- Rear stop for two battery packs in a drone's body.
- Datum: x from the centreline, y aft of the aircraft's middle, z above the ground.
- Stands between two longerons whose inner faces are at x ±96.5. They are 3 mm thick and can be slotted near z 200.
- The pack space ends at y -79.5. A wing-joiner sleeve begins at y -73.5, so 6 mm is free fore and aft. Between x -15 and 15 a saddle sits on the sleeve; its foot reaches forward to y -75.1 at z 231.5, which leaves 4.4 mm there.
- A tray 3 mm thick, top at z 192, butts against the front face and is bonded to it.
- The packs reach z 266 and bear through a foam pad 74 × 58 mm, centred at z 226.
- Load: 37 N rearwards, the packs' weight with the nose straight up.
- Dry interior. 100 a year.

Only 6 mm is free between packs and sleeve, so the stop has to be a thin plate. I use 3 mm plywood, laser-cut, which leaves 3 mm to the sleeve and 1.4 mm to the saddle's foot. Without the tray's help the full load would bow the wall by about 3 mm, so it may lean on that foot; the sleeve right behind the foot takes the push.

It spans the longerons and rises from z 189, covering the tray's edge for a glue joint, to z 256, just above the pad. A tab on each side, 12 mm high and 3 mm long, enters the longeron and fixes the wall's place before gluing.

The middle stays solid behind the pad. Two windows of 40 × 44 mm lighten the sides. Above and below each, only 23 mm of plywood height remains in all. Half the load, 18.7 N at 46 mm from the longeron's middle, bends that to about 24 MPa even without the tray's help. Three-ply birch bears some 60 MPa along its face grain but only about 10 MPa across it, so the wall must be cut from birch plywood with the face grain running from longeron to longeron. The windows have 8 mm corners, which avoid sharp notches at this weakest section.

CAD program (build123d, mm):

```python
"""Battery wall. The packs' rear stop, tabbed into both longerons.

x and z are the aircraft's; y 0 is the middle of the wall's thickness, at the aircraft's y -78.
"""

from build123d import *

PLY = 3
LONGERON_X = 98
BATTERY_Z = 192
BAY_TOP = 256
WALL_TAB = (196, 208)


def pad(plan, z0, z1, radius=0, on=Plane.XY, mode=Mode.ADD):
    x0, x1, y0, y1 = plan
    with BuildSketch(on.offset(z0)) as shape:
        with Locations(((x0 + x1) / 2, (y0 + y1) / 2)):
            RectangleRounded(x1 - x0, y1 - y0, radius) if radius else Rectangle(x1 - x0, y1 - y0)
    extrude(shape.sketch, z1 - z0, dir=on.z_dir, mode=mode)


def pocket(plan, z0, z1, radius=0, on=Plane.XY):
    pad(plan, z0, z1, radius, on, Mode.SUBTRACT)


def around(w, h, x=0, y=0):
    return (x - w / 2, x + w / 2, y - h / 2, y + h / 2)


half = LONGERON_X - PLY / 2
with BuildPart() as wall:
    pad((-half, half, BATTERY_Z - PLY, BAY_TOP), -PLY / 2, PLY / 2, on=Plane.XZ)
    pad((-half - PLY, half + PLY, *WALL_TAB), -PLY / 2, PLY / 2, on=Plane.XZ)
    for x in (-66, 66):
        pocket(around(40, 44, x, 223), -PLY, PLY, 8, Plane.XZ)

result = wall.part
```
